A small hand screw press needs a base to stand on, on shop counters and in view of customers. Positions are (x, y) in mm from the press's screw axis, with x toward the back.

- The iron frame's flat foot covers x = -48.5 to 120 and reaches y = ±40 at two side lugs near x = 46; elsewhere it is at most about 42 mm wide.
- Four 6 mm wood screws hold it, at (-36, 0), (46.5, ±29) and (108, 0). They go up to 19.2 mm into the base.
- At (0, 0) the frame has an open 12.2 mm die socket. A drift must reach it from below.
- Four self-adhesive feet, 20 mm square, go underneath.
- Users may clamp the base to the bench.
- Largest size 220 x 125 mm.
- 2,000 a year.

The base has to hold wood screws, widen the press's stance and look good, so I choose varnished mahogany, routed from a board with the grain along its length.

It measures 196.5 x 112 x 24 mm. The thickness leaves 4.8 mm under the deepest screws. Beside the 42 mm foot there is a ledge about 35 mm wide, enough for a clamp. The front is a half circle of 56 mm radius. The rear corners have a 5 mm radius, and the top and bottom edges are rounded by 3 mm, which also helps the varnish to hold.

The pilots are 4.2 mm and drilled right through. The nearest edge is 22 mm from a screw's centre, more than three screw diameters, to guard against splitting. A 16 mm hole under the die socket lets a drift in and slugs out.

CAD program (OpenSCAD, mm):

```openscad
// Plinth.

$fn = 96;

PLINTH_FRONT = -66.5;
PLINTH_BACK = 130;
PLINTH_W = 112;
PLINTH_H = 24;
PLINTH_CORNER = 5;
PLINTH_EDGE = 3;
// pilots for the screws; a way for a drift and for slugs under the die socket
PILOT_D = 4.2;
DRIFT_D = 16;
NOSE_X = -36;
LUG_X = 46.5;
LUG_Y = 29;
TAIL_X = 108;
SPOTS = [[LUG_X, -LUG_Y], [TAIL_X, 0], [LUG_X, LUG_Y]];
MOUNTS = concat([[NOSE_X, 0]], SPOTS);

half = PLINTH_W / 2;
centre = PLINTH_FRONT + half;
eps = 0.01;

// upright disc with both rims rounded
module puck(r) {
    rotate_extrude()
        polygon([
            [0, 0],
            for (a = [-90 : 3.75 : 0])
                [r - PLINTH_EDGE + PLINTH_EDGE * cos(a),
                 PLINTH_EDGE + PLINTH_EDGE * sin(a)],
            for (a = [0 : 3.75 : 90])
                [r - PLINTH_EDGE + PLINTH_EDGE * cos(a),
                 PLINTH_H - PLINTH_EDGE + PLINTH_EDGE * sin(a)],
            [0, PLINTH_H]
        ]);
}

module through_hole(d) {
    translate([0, 0, -eps])
        cylinder(d = d, h = PLINTH_H + 2 * eps);
}

module plinth() {
    difference() {
        hull() {
            translate([centre, 0, 0])
                puck(half, $fn = 360);
            for (side = [-1, 1])
                translate([PLINTH_BACK - PLINTH_CORNER, side * (half - PLINTH_CORNER), 0])
                    puck(PLINTH_CORNER);
        }
        for (p = MOUNTS)
            translate(p)
                through_hole(PILOT_D);
        through_hole(DRIFT_D);
    }
}

plinth();
```
